On a survey drone's deck, rain must not run into the body where a battery holder rises through the upper plate. Measured from the aircraft's centre, the holder's walls stand at x 43 and y ±45.7 mm with 1.5 mm corners, and the plate ends at x 119.8, inside the shell's wall, which runs from x 121 to 122.6; the cover's skirt, about 1.6 mm thick, follows those walls less than 1 mm away, and its lower edge hangs 3 mm above the plate. Beyond y ±49 the plate is taken by another bracket, the bay is open on its outboard side, and 400 seals are needed a year.

The seal has to fill a 3 mm gap under a thin skirt and let water leave outboard. I make it a U, open at the aircraft's flank, so that rain caught on the deck runs out along the bay.

It is die-cut from 4 mm closed-cell foam, since open cells pressed this little would let water through. The skirt presses it to 3 mm, a quarter of its thickness, which takes up unevenness in a moulded edge without lifting the cover.

The strip is 3 mm wide. Its inner edge lies against the holder at y ±45.7, so the holder places it during bonding, and its outer edge at 48.7 stays 0.3 mm short of the neighbouring bracket. The skirt lands within that width. The inner corners have the holder's own 1.5 mm radius. The legs run to x 122.6, level with the shell's outer face. If they ended with the plate at x 119.8, they would stop 1.2 mm short of the shell's wall, and water that follows a leg to its end would drip inside the shell. The last 2.8 mm aren't bonded; they pass over that wall, whose rim is cut down there for the bracket, to 0.3 mm below the plate's upper face. The skirt still presses the foam by 0.7 mm there.

The part in build123d (millimetres):

```python
"""Bay gasket. Lies between the upper plate and the cover's skirt, and leads the deck's rain out along the bay.
x = 0 is 62 mm outboard of the aircraft's centre, and z = 0 is the plate's upper face; the foam is drawn free."""

from build123d import *

BODY_HALF = 122
FLARE = 0.6                                     # the shell's outer face at its rim lies this far outside BODY_HALF
BAY_Y = 45.7
TOWER_X = 43
BAY_GASKET = (3, 4)
PACK_X = 62
RAIL_PLAY = 0.5


def station(axis, a0, a1):
    """The sketch plane of a feature that runs from a0 to a1 along x (drawn in y, z), y (x, z), z (x, y) or a plane's normal."""
    if isinstance(axis, Plane):
        return axis.offset(a0)
    return {"x": Plane.YZ.offset(a0), "y": Plane.XZ.offset(-a1), "z": Plane.XY.offset(a0)}[axis]


def anticlockwise(points):
    area = sum(a[0] * b[1] - b[0] * a[1] for a, b in zip(points, [*points[1:], points[0]]))
    return points if area > 0 else points[::-1]


def figure(points, plane=Plane.XY):
    """A closed outline through points; a third number rounds that corner."""
    with BuildSketch(plane) as outline:
        Polygon(*[p[:2] for p in anticlockwise(points)], align=None)
        for x, y, r in (p for p in points if len(p) == 3):
            fillet(outline.vertices().sort_by_distance((x, y, 0))[0], r)
    return outline.sketch


def prism(points, a0, a1, axis="z", mode=Mode.ADD):
    plane = station(axis, a0, a1)
    extrude(figure(points, plane), a1 - a0, dir=plane.z_dir, mode=mode)


TOWER = [(-RAIL_PLAY, BAY_Y), (TOWER_X - PACK_X, BAY_Y, 1.5), (TOWER_X - PACK_X, -BAY_Y, 1.5), (-RAIL_PLAY, -BAY_Y)]


def bay_gasket_outline():
    (x, y, r), wide, end = TOWER[1], BAY_GASKET[0], BODY_HALF + FLARE - PACK_X   # the legs end at the shell's outer face
    return [(end, y + wide), (x - wide, y + wide, r), (x - wide, -y - wide, r), (end, -y - wide), (end, -y), (x, -y, r), (x, y, r), (end, y)]


with BuildPart() as gasket:
    prism(bay_gasket_outline(), 0, BAY_GASKET[1])

result = gasket.part
```
